- The last shaft before the reducer that turns a robot's tool flange: a bevel gear drives it, and it drives the reducer.
- Measured from the wrist centre along its axis:
  - bevel gear, bore 20 mm, at 28 to 46, with a keyway, 3.3 mm deep, for a 6 × 6 × 16 key centred at 37
  - loose spacer ring at 46 to 54
  - ball bearings 6004 (20 × 42 × 12) at 54 to 66 and 119 to 131
  - reducer's central hole, 24 mm, from 146 to 200
  - two reducer gears on opposite sides, module 1, 43 teeth, axes 30 mm away, faces 200 to 210.5
  - tool flange's solid web from 212
- Torque: 14 N m at peak, both ways, at about 4,000 rpm, in oil.
- Yearly need: 400.

At 30 mm centres the mating gears leave 17 teeth of module 1. That makes the tip circle 19 mm, small enough to pass the reducer's 24 mm hole, so teeth and shaft can be one piece. It is turned from 16MnCr5, hobbed, case-hardened, and ground on the 20 mm seats.

A 26 mm section between the bearings gives both inner rings a shoulder. Beyond the second bearing the shaft runs on 19 mm thick and has no bearing at its tip: the two gears stand opposite each other, so their side forces cancel.

Before the teeth a 14 mm neck, 16 mm long, lies below the 14.5 mm root circle and lets the hob run out. It is the weakest section: 14 N m twist it with 26 MPa. The teeth run from 200 to 211 mm, which covers the gears and stays 1 mm clear of the flange.

The model, in CadQuery:

```python
"""A6 pinion."""

import math
import cadquery as cq

SNUG = 0.01
NOSE_RECESS = 131
KEY = (6, 6, 16, 3)
INNER_D = 20 + SNUG
BEVEL_FRONT = 28
BEVEL_KEY = 37
BACKLASH = 0.12
MODULE, SUN_TEETH = 1, 17
A6_PINION = (BEVEL_FRONT - 2, (INNER_D, 66), (26, NOSE_RECESS - 12), (INNER_D, NOSE_RECESS + 2), (19, 184), (14, 200), (19, 211))


def polar(r, angle):
    return r * math.cos(math.radians(angle)), r * math.sin(math.radians(angle))


def contour(steps, edge=0.5):
    """(radius, z) points of the steps (z0, (d, z1), (d, z2), ...), with every outer edge chamfered."""
    start, *rows = steps
    points = []
    for k, (d, end) in enumerate(rows):
        r = d / 2
        first = k == 0 or d - rows[k - 1][0] > 2 * edge
        last = k == len(rows) - 1 or d - rows[k + 1][0] > 2 * edge
        points += [(r - edge, start), (r, start + edge)] if first else [(r, start)]
        points += [(r, end - edge), (r - edge, end)] if last else [(r, end)]
        start = end
    return points


def stepped(outside):
    """A turned body from its outer steps."""
    points = [(0, outside[0]), *contour(outside), (0, outside[-1][1])]
    return cq.Workplane("XZ").polyline(points).close().revolve(360, (0, 0, 0), (0, 1, 0))


def gear(module, teeth, start, end, backlash=BACKLASH):
    """An involute spur gear of 20 degrees, with a tooth on +x."""
    pitch = module * teeth / 2
    base, root, tip = pitch * math.cos(math.radians(20)), pitch - 1.25 * module, pitch + module

    def roll(r):
        angle = math.acos(min(base / r, 1))
        return math.degrees(math.tan(angle) - angle)

    half = 90 / teeth - math.degrees(backlash / 2 / pitch) + roll(pitch)
    outline = cq.Workplane("XY", origin=(0, 0, start))
    for k in range(teeth):
        mid = 360 * k / teeth
        up, down = (
            [polar(r, mid + way * (half - roll(r))) for r in (root, base, (base + tip) / 2, tip)]
            for way in (-1, 1)
        )
        outline = outline.lineTo(*up[0]) if k else outline.moveTo(*up[0])
        outline = (
            outline.lineTo(*up[1])
            .threePointArc(up[2], up[3])
            .lineTo(*down[3])
            .threePointArc(down[2], down[1])
            .lineTo(*down[0])
        )
    return outline.close().extrude(end - start)


def tooth_gaps(module, teeth, start, end):
    blank = cq.Workplane("XY", origin=(0, 0, start)).circle(module * (teeth / 2 + 1) + 0.5).extrude(end - start)
    return blank.cut(gear(module, teeth, start, end))


def key_seat(d, z, key=KEY):
    return (
        cq.Workplane("YZ", origin=(round(d) / 2 - key[3], 0, z))
        .rect(key[0], key[2])
        .extrude(key[3] + 0.1)
        .edges("|X")
        .fillet(key[0] / 2 - 0.01)
    )


result = (
    stepped(A6_PINION)
    .cut(tooth_gaps(MODULE, SUN_TEETH, A6_PINION[5][1], A6_PINION[6][1]))
    .cut(key_seat(INNER_D, BEVEL_KEY))
)
```
